Main shaft of a hand coffee mill. Datum: the board behind the mill; z forward, at the middle setting. The shaft slides 1.2 mm forward and 1.6 mm back to set the grind.

- Rear bearing: 8 mm bore, z 0.2 to 12.2; its front end is the rearward stop.
- Burr and worm: 10 mm bores, fitted from behind, 4 mm cross pins at z 20.3 and 52.1; the worm ends at z 61.1.
- Housing: 16 mm bore from z 67. Spring, 15 outside and 11.4 inside, pushes back on the shaft at z 75. No coffee may reach it.
- Front bush: 10 mm bore, z 96 to 106; the shaft enters it from behind.
- Crank: 8.00 mm square hole, z 106 to 122, sliding fit. Then a 1.6 mm washer, an M6 nut 5.2 high, and an M6 cap nut 7.2 deep inside.
- Loads: 11.6 N m; 100 N across at z 134. Yearly: 3,000.

The shaft is a row of steps, each set by a neighbour. It is turned from stainless 420, then the square is milled and the pin holes drilled.

The tail is 7.94 mm and ends in a shoulder at z 13.8, which meets the rear bearing after 1.6 mm of travel. Seat and journal are 9.96 mm. Between them a 15.8 mm collar, z 61.4 to 75, bears the spring; with only 0.1 mm round it in the housing bore, it also keeps coffee back.

The square is 7.92 mm across flats, 0.08 less than the crank's hole, so that it slides. It sees about 118 MPa in torsion and 57 MPa in bending. It ends at z 120.5: fully forward, that is 121.7, still inside the crank, so the nut always clamps the crank and never the square's end.

The M6 thread starts after a 2 mm relief and ends at z 134. Fully forward it stays 0.8 mm off the cap nut's bottom.

CAD program (FreeCAD, mm):

```python
"""Shaft. Tail bearing, seat of burr and worm, a collar that bears the spring and keeps the coffee off it, journal, square and M6 thread"""

import FreeCAD as App
import Part
from FreeCAD import Vector

RECESS_Z = 3.2
BURR_Z = 27
RUNNER_L = 17
PIN_D, PIN_Z = 4, -5.5
FINER, COARSER = 1.2, 1.6  # shaft travel from the medium setting to burr contact and to the cover
RUNNER_Z = BURR_Z - FINER
WORM_L = 18
WORM_GAP = 0.3
WORM_Z = RUNNER_Z + RUNNER_L + WORM_GAP
PIN_PLACES = (RUNNER_Z + PIN_Z, WORM_Z + WORM_L / 2)
COVER_T = 3
COVER_BOSS_Z = 12
COVER_Z = RECESS_Z - COVER_T
SHAFT_D = 10
TAIL_D = 8
SQUARE = 8
PLAY = 0.04
ACETAL_PLAY = 0.06
DUST_GAP = 0.2
SQUARE_PLAY = 0.08  # off the shaft's flats, which slide in the crank as the grind is set
THREAD_D = 6
RELIEF_D = 4.6
RELIEF_L = 2
EDGE = 0.5
TAIL_Z, SHOULDER_Z, DUST_Z = 3, COVER_Z + COVER_BOSS_Z + COARSER, WORM_Z + WORM_L + WORM_GAP
SPRING_Z, SQUARE_Z, THREAD_Z, TIP_Z = 75, 104.5, 120.5, 134
BUSH_D = 16
TAIL_R, SEAT_R, DUST_R = (TAIL_D - ACETAL_PLAY) / 2, (SHAFT_D - PLAY) / 2, (BUSH_D - DUST_GAP) / 2
SHAFT_REAR = [(TAIL_R - EDGE, TAIL_Z), (TAIL_R, TAIL_Z + EDGE), (TAIL_R, SHOULDER_Z), (SEAT_R, SHOULDER_Z),
              (SEAT_R, DUST_Z), (DUST_R, DUST_Z)]
SHAFT_FRONT = [(DUST_R, SPRING_Z - EDGE), (DUST_R - EDGE, SPRING_Z), (SEAT_R, SPRING_Z), (SEAT_R, THREAD_Z - EDGE), (SEAT_R - EDGE, THREAD_Z),
               (RELIEF_D / 2, THREAD_Z), (RELIEF_D / 2, THREAD_Z + RELIEF_L),
               (THREAD_D / 2, THREAD_Z + RELIEF_L), (THREAD_D / 2, TIP_Z - 0.7), (THREAD_D / 2 - 0.7, TIP_Z)]

profile = [(0, TAIL_Z), *SHAFT_REAR, *SHAFT_FRONT, (0, TIP_Z), (0, TAIL_Z)]
shaft = Part.Face(Part.makePolygon([Vector(r, 0, z) for r, z in profile])).revolve(Vector(0, 0, 0), Vector(0, 0, 1), 360)

across = SQUARE - SQUARE_PLAY
square_l = THREAD_Z - SQUARE_Z
flats = Part.makeCylinder(DUST_R, square_l, Vector(0, 0, SQUARE_Z)).cut(
    Part.makeBox(across, across, square_l, Vector(-across / 2, -across / 2, SQUARE_Z))
)
pins = [
    Part.makeCylinder(PIN_D / 2, SHAFT_D, Vector(0, 0, z), Vector(side, 0, 0))
    for z in PIN_PLACES
    for side in (1, -1)
]

result = shaft.cut(flats).cut(pins)
Part.show(result)
```
